Design the three-phase output winding of a four-pole, 1,500 rpm generator. It must give 231 V a phase in star at 50 Hz and carry 72 A, in fan-blown air at up to 40 °C, with little third-harmonic voltage. The rotor produces a sinusoidal gap field of 0.85 T peak.

From the shaft axis, the laminated core has a 105 mm bore radius and is 250 mm long. Its 48 slots have 6.8 mm parallel teeth between them and 3 mm mouths. Inside the slot paper, the room runs from radius 108.75 to 130.75 mm and widens from 7.0 to 9.8 mm. Paper cuffs stand 4 mm beyond each core face. The rotor, 103.5 mm in radius, is threaded through afterwards. The surrounding frame has a 172 mm bore radius, and the walls of two castings stand 84 and 94 mm beyond the core's end faces; their rims, inside radius 162 mm, come within 70 mm of these faces. We need 300 a year.

The pole flux is 0.637 × 0.85 × 0.165 × 0.25 = 22.3 mWb. A coil pitch of 8 slots out of 12 cancels the third harmonic and gives a winding factor of 0.83. The turns follow: 231 / (4.44 × 50 × 0.83 × 0.0223) = 56 a phase.

That is 14 conductors a slot in two layers and two parallel paths. Each conductor is four enamelled 1.4 mm copper wires, which pass the 3 mm mouth easily. The two paths give 12.3 mm², so 72 A makes 5.8 A/mm², which suits fan cooling. Copper fills 86 of 184 mm² in each slot, or 47%, leaving room for enamel, layer insulation and varnish.

The coils are wound into the lined slots and varnished. They run straight for 5 mm past the core, clear of the paper cuffs, then form rounded end rings reaching 58 mm out. The rings lie between radii 108.5 and 142 mm. This leaves the rotor's path open, 30 mm to the frame for air, and at least 26 mm to the castings.

The model, in CadQuery:

```python
"""Stator winding."""

import math
import cadquery as cq

CORE_X0 = -455
CORE_X1 = -205
STATOR_BORE = 210
SLOTS = 48
SLOT_TOP = 131
TOOTH = 6.8
TOOTH_TIP = 1.5
SLOT_WEDGE = (7, 2)
LINER_T = 0.25
END_WINDING = 58
END_WINDING_R = 142
LINER_CREASE = 0.5

WEDGE_R = STATOR_BORE / 2 + TOOTH_TIP
COIL_R = WEDGE_R + SLOT_WEDGE[1]


def slot_half(radius):
    """Half a slot's width, between teeth of even width."""
    return radius * math.tan(math.pi / SLOTS) - TOOTH / 2


x0 = CORE_X0
x1 = CORE_X1
overhang = END_WINDING
inner = COIL_R
outer = END_WINDING_R

neck, round_off = 5, (outer - inner) / 3


def end_winding(x, s, end):
    """A ring beyond the core, rounded at its far end."""
    return (
        cq.Workplane("YZ", origin=(x + s * neck, 0, 0))
        .circle(outer)
        .circle(inner)
        .extrude(s * (overhang - neck))
        .faces(end)
        .edges()
        .fillet(round_off)
    )


# Both layers of one slot, filling it inside its liner
low = COIL_R + LINER_T
top = SLOT_TOP - LINER_T
low_half = slot_half(low) - LINER_T
top_half = slot_half(top) - LINER_T
coil_side = (
    cq.Workplane("YZ", origin=(x0 - neck, 0, 0))
    .polyline([(low_half, low), (top_half, top), (-top_half, top), (-low_half, low)])
    .close()
    .extrude(x1 - x0 + 2 * neck)
    .edges("|X and <Z")
    .fillet(LINER_CREASE)
    .edges("|X and >Z")
    .fillet(1)
)
coil_sides = cq.Workplane("XY").newObject(
    [coil_side.val().rotate((0, 0, 0), (1, 0, 0), k * 360 / SLOTS) for k in range(SLOTS)]
)

result = end_winding(x0, -1, "<X").union(coil_sides).union(end_winding(x1, 1, ">X"))
```
